In the drone's parcel latch, a servo's crank has to push two parallel rods back and forth together. We need the piece that links them; 20 a year.

Take the point midway between the rods as datum. The rods are 6 mm thick and lie 60 mm to each side, each with an M3 thread across it from below. The servo's axis is upright and 12 mm to the left. Its crank pin, 6 mm in diameter, runs on a 7 mm radius and swings 180° through the right-hand side, which moves the rods 14 mm. The pin reaches down to 6.1 mm below the rods' axes.

Normal push is 30 N. If the rods jam, the servo stalls at 2 N m. At both ends of travel the pin must stand in line with the servo's axis, so that the rods cannot turn it. Grit and rain get in.

A slot across the rods' travel turns the crank's swing into a straight push both ways, with no link or spring. The pin moves sideways only from 12 to 5 mm left of the middle, so the slot has just that length. It is 6.2 mm wide for the 6 mm pin.

The rods' undersides are 3 mm below their axes and the pin ends at 6.1 mm, which leaves room for a 3 mm plate screwed up against the rods.

At mid-travel a stalled servo pushes with 2 N m / 7 mm = 286 N near the middle of a 120 mm span. The plate is 12 mm wide and sees about 85 MPa where its wider part ends. Nearer the ends of travel the same torque pushes harder, so a jam there is still to be tested. Round the slot it swells to 18 mm to make up for the cut.

It is laser-cut from 6061, and anodised because the pin rubs in the slot.

The part in OpenSCAD (millimetres):

```openscad
// Latch yoke. Screwed under both rods. The origin lies midway between them, on the plate's underside, 6 mm below their axes.

$fn = 96;
eps = 0.01;

CLEAR_M3 = 3.4;
ROD_X = 60;
SERVO_AT = [-12, 45];  // the servo's 45 is counted from the drone's middle and not used here
CRANK = 7;  // disc horn, 4 x M3 on a 14 circle
CRANK_PIN = [6, 10];
YOKE_T = 3;
YOKE_BAR = 12;
YOKE_SWELL = 18;
YOKE_SLOT = CRANK_PIN[0] + 0.2;

// A polygon with its corners rounded.
module outline(points, radius) {
    offset(r = radius) offset(delta = -radius)
        offset(r = -radius) offset(delta = radius)
            polygon(points);
}

SLOT_X = SERVO_AT[0] + CRANK / 2;

// The crank pin drives the yoke both ways; the slot ends where the pin is at dead centre.
module yoke_slot() {
    hull()
        for (s = [-1, 1])
            translate([SLOT_X + s * CRANK / 2, 0]) circle(d = YOKE_SLOT);
}

end = ROD_X + YOKE_BAR / 2;
bar = YOKE_BAR / 2;
swell = YOKE_SWELL / 2;
side = [
    [-end, bar], [SLOT_X - 22, bar], [SLOT_X - 12, swell],
    [SLOT_X + 12, swell], [SLOT_X + 22, bar], [end, bar]
];

difference() {
    linear_extrude(YOKE_T)
        outline(concat(side, [for (i = [len(side) - 1 : -1 : 0]) [side[i][0], -side[i][1]]]), 3);
    translate([0, 0, -eps])
        linear_extrude(YOKE_T + 2 * eps) {
            yoke_slot();
            for (x = [-ROD_X, ROD_X])
                translate([x, 0]) circle(d = CLEAR_M3);
        }
}
```
